Job: take torque from a gearbox shaft to a floating coupling disc, 2.3 N m steady and 4 N m peak, both ways, at 166 rpm. Quantity: 800 a year. It runs greased in a closed housing.

All positions are from the gearbox's face.
- Shaft: 8 mm, 20 long, with a 3 mm key from 3.5 to 13.5 whose top is 5.2 from the axis. A pilot on the gearbox stands 2.5 high.
- Disc: 24 mm across, 4 thick, starting at 14.25. The shaft passes through its 9 mm bore. It has slots 5.2 wide that run out from 6.5 off the axis, with inner corners rounded to 0.4, and it must slide freely along yours.
- The other half of the coupling starts at 14.5 and uses the slots at right angles to yours. Its face is at 18.5, with a hole 9 across and 2.2 deep for the shaft's end.
- Housing bore round everything: 25 mm.

It must not creep along the shaft.

The disc needs two lugs, as far from the axis as the 25 mm bore allows, since force falls with radius. So the hub is 24 across, which leaves 0.5 all round. It is turned from 11SMnPb30, the lugs are milled, the keyway is broached, and it is zinc-plated.

The body is 11 long, from 3 to 14, clear of the pilot and the disc. The lugs are 5 wide in slots of 5.2 and 4 high. They start 7.5 from the axis, but their inner corners come in to 7.1. That leaves the disc about 0.4 to slide, allowing for some rounding in its slots' corners. Their sides run from 7.1 to 11.7 off the axis, so at 4 N m each lug pushes with 4,000 / (2 × 9.4) = 213 N over about 4.6 × 3.75, a mean of 12 MPa.

The key's side sees about 900 N over 1.5 × 7, or 86 MPa, which this steel takes. An M4 set screw opposite the key stops creep.

The model, in OpenSCAD:

```openscad
// Coupling hub. The gearbox's half of the coupling: keyed, with a set screw across from the key.
// The origin is on the end without lugs, 3 from the gearbox's face; z points away from the gearbox.

$fn = 96;

SHAFT_D = 8;
SHAFT_KEY = 3;
SHAFT_KEY_TOP = 5.2;
COUPLING_D = 24;
COUPLING_L = 11;
LUG_W = 5;
LUG_H = 4;
LUG_BORE = 15;
LEAD_IN = 0.5;
eps = 0.01;

r = COUPLING_D / 2;
bore = SHAFT_D / 2;
recess = LUG_BORE / 2;
end = COUPLING_L + LUG_H;
c = LEAD_IN;

// What is milled off a coupling's half, to leave its two lugs.
module beside_lugs() {
    difference() {
        square(2 * COUPLING_D, center = true);
        square([LUG_W, 2 * COUPLING_D + 2 * eps], center = true);
    }
}

difference() {
    // Half section, as [radius, height].
    rotate_extrude()
        polygon([
            [bore + c, 0], [r - c, 0], [r, c], [r, end - c], [r - c, end],
            [recess, end], [recess, COUPLING_L], [bore, COUPLING_L], [bore, c]
        ]);

    translate([0, 0, COUPLING_L])
        linear_extrude(LUG_H + eps)
            beside_lugs();

    // Keyway
    translate([0, -SHAFT_KEY / 2, -eps])
        cube([SHAFT_KEY_TOP + 0.2, SHAFT_KEY, COUPLING_L + 2 * eps]);

    // Set screw
    translate([0, 0, COUPLING_L / 2])
        rotate([0, -90, 0])
            cylinder(d = 4, h = r + eps);  // M4
}
```
